- The stator of a reversible vane air motor: the vanes' tips run on its inside.
- Datum: rear face and rotor axis; distances run forward.
- Fits a 32 mm housing bore, between two flat end plates 38 mm apart.
- Rotor 23 mm in diameter on the datum axis. Its five vanes are 2 mm thick and 8.4 mm high, and at least 60% of that height must stay in the slots.
- Air enters from the rear plate through two arcs, 4 mm wide on 12.5 mm radius, end centres 28° and 70° either side of the top. One feeds, the other vents.
- Main exhaust: a chest 16 mm wide under the cylinder, open from the rear face to 16 mm.
- A 2 mm pin at the rear, 13.5 mm above the axis, sets the angle.
- 7 bar, oiled air, 15,000 rpm, 680 N clamping.
- 4,000 a year.

The bore is 26.32 mm and lies 1.6 mm below the rotor's axis. At the top it clears the rotor by 0.06 mm, which separates the two ports. At the bottom the vanes come out by 3.26 mm, 39% of their height, just inside the limit.

The offset leaves walls of 4.4 mm at the top and 1.2 mm at the bottom. The pin's hole, 6 mm deep, goes in the thick part. At 7 bar the thin part sees about 7.5 N/mm² (0.7 x 13.16/1.23).

Notches 12 mm deep carry on the plate's ports and open into the bore along their length.

Two exhaust slots, each 5 mm wide, cut through the bottom and give about 130 mm² together. The 2.5 mm rib between them keeps supporting the vanes' tips, which one wide slot would not.

Rubbing tips ask for a hard, smooth bore, so the piece is turned and milled from 16MnCr5, case-hardened and ground.

The part in FreeCAD (millimetres):

```python
"""Cylinder."""

import math

import FreeCAD as App
import Part
from FreeCAD import Vector

PLAY = 0.04
EDGE = 0.3
MOTOR_PIN = (2, 1.2, 18)
BORE = 32
CYLINDER_L = 38
OFFSET = 1.6
ROTOR_D = 23
ROTOR_GAP = 0.06
MOTOR_D, CHAMBER_D = BORE - PLAY / 2, ROTOR_D + 2 * (OFFSET + ROTOR_GAP)
PORT_R, PORT_W, PORT_FROM, PORT_TO, NOTCH_DEEP = 12.5, 4, 28, 70, 12  # angles from the line where rotor and cylinder meet
VENTS, VENT_W, VENT_DROP = (5, 12.5), 5, 13
PIN_R = 13.5
PIN_DEEP = 6


def polar(radius, angle):
    """Point at an angle from the line where rotor and cylinder meet."""
    a = math.radians(90 + angle)
    return Vector(radius * math.cos(a), radius * math.sin(a), 0)


def ports():
    """The forward and the reverse port, either side of the top."""
    inner, outer = PORT_R - PORT_W / 2, PORT_R + PORT_W / 2
    middle = (PORT_FROM + PORT_TO) / 2
    end_tip = polar(PORT_R, PORT_TO) + polar(PORT_W / 2, PORT_TO + 90)
    start_tip = polar(PORT_R, PORT_FROM) + polar(PORT_W / 2, PORT_FROM - 90)
    arcs = [
        Part.Arc(polar(outer, PORT_FROM), polar(outer, middle), polar(outer, PORT_TO)),
        Part.Arc(polar(outer, PORT_TO), end_tip, polar(inner, PORT_TO)),
        Part.Arc(polar(inner, PORT_TO), polar(inner, middle), polar(inner, PORT_FROM)),
        Part.Arc(polar(inner, PORT_FROM), start_tip, polar(outer, PORT_FROM)),
    ]
    outline = Part.Wire([arc.toShape() for arc in arcs])
    port = Part.Face(outline).extrude(Vector(0, 0, NOTCH_DEEP))
    return port.fuse(port.mirror(Vector(0, 0, 0), Vector(1, 0, 0)))


cylinder = Part.makeCylinder(MOTOR_D / 2, CYLINDER_L)
bottom_edges = [e for e in cylinder.Edges if e.BoundBox.ZMax < EDGE]
cylinder = cylinder.makeChamfer(EDGE, bottom_edges)

chamber = Part.makeCylinder(CHAMBER_D / 2, CYLINDER_L, Vector(0, -OFFSET, 0))
pin_hole = Part.makeCylinder(MOTOR_PIN[0] / 2, PIN_DEEP, Vector(0, PIN_R, 0))
cylinder = cylinder.cut(chamber).cut(pin_hole).cut(ports())

for z in VENTS:
    vent = Part.makeBox(BORE, BORE, VENT_W, Vector(-BORE / 2, -VENT_DROP - BORE, z - VENT_W / 2))
    cylinder = cylinder.cut(vent)

result = cylinder.removeSplitter()
Part.show(result)
```
